A suction pad's 20 mm stem floats between two springs, and each spring needs a seat that also ends the travel. One design should serve both ends.

Datum is the face by which the seat rests on the stem: a 24 mm collar at one end, a nut 30 mm across flats at the other. In mid-travel the plastic guide's flange, 38 mm across, is 81 mm away. It must be stopped after 20 mm of approach.

The springs are 35 and 39 mm outside, 26 and 28 mm inside. Closed solid, they measure about 41 and 52 mm. They press with up to 0.9 kN at the collar and 1.4 kN at the nut. Oily air, indoors. 2,400 a year.

81 less 20 gives the length: 61 mm from the resting face to the stopping end. So the seat is a flanged tube, turned from free-cutting steel bar, which machines quickly at 2,400 a year, and zinc-plated.

The flange is 38 mm across and 2 mm thick, which supports all but the outer 0.5 mm of the larger spring. At the stop, 59 mm is left for the coils, and even the stiffer spring closes only at about 52 mm. The tube takes the blow, not the wire.

The tube is 25.4 mm outside, so it guides the 26 mm spring with 0.3 mm all round and also enters the 28 mm one. Its 20.5 mm bore slips over the stem. On the 24 mm collar, the spring bends the flange over about 2.5 mm: 0.9 kN gives roughly 43 MPa. The stopping end has a small bevel.

The part in CadQuery (millimetres):

```python
"""Spring seat. Guides a spring, and ends the stem's travel before the coils close"""

import cadquery as cq

ARM_Z = 209
BOSS_LOW = -54
STEM_BUSH_T = 3
FLOAT = 20
COLLAR_Z = (68, 71)
SEAT_D, SEAT_BORE, SEAT_FLANGE, SEAT_T = 25.4, 20.5, 38, 2
GUIDE_LOW = ARM_Z + BOSS_LOW - STEM_BUSH_T
SEAT_L = GUIDE_LOW - FLOAT - COLLAR_Z[1]


result = (
    cq.Workplane("XZ")
    .polyline([
        (SEAT_BORE / 2, 0),
        (SEAT_FLANGE / 2, 0),
        (SEAT_FLANGE / 2, SEAT_T),
        (SEAT_D / 2, SEAT_T),
        (SEAT_D / 2, SEAT_L - 1),
        (SEAT_D / 2 - 0.3, SEAT_L),
        (SEAT_BORE / 2, SEAT_L),
    ])
    .close()
    .revolve(360, (0, 0, 0), (0, 1, 0))
)
```
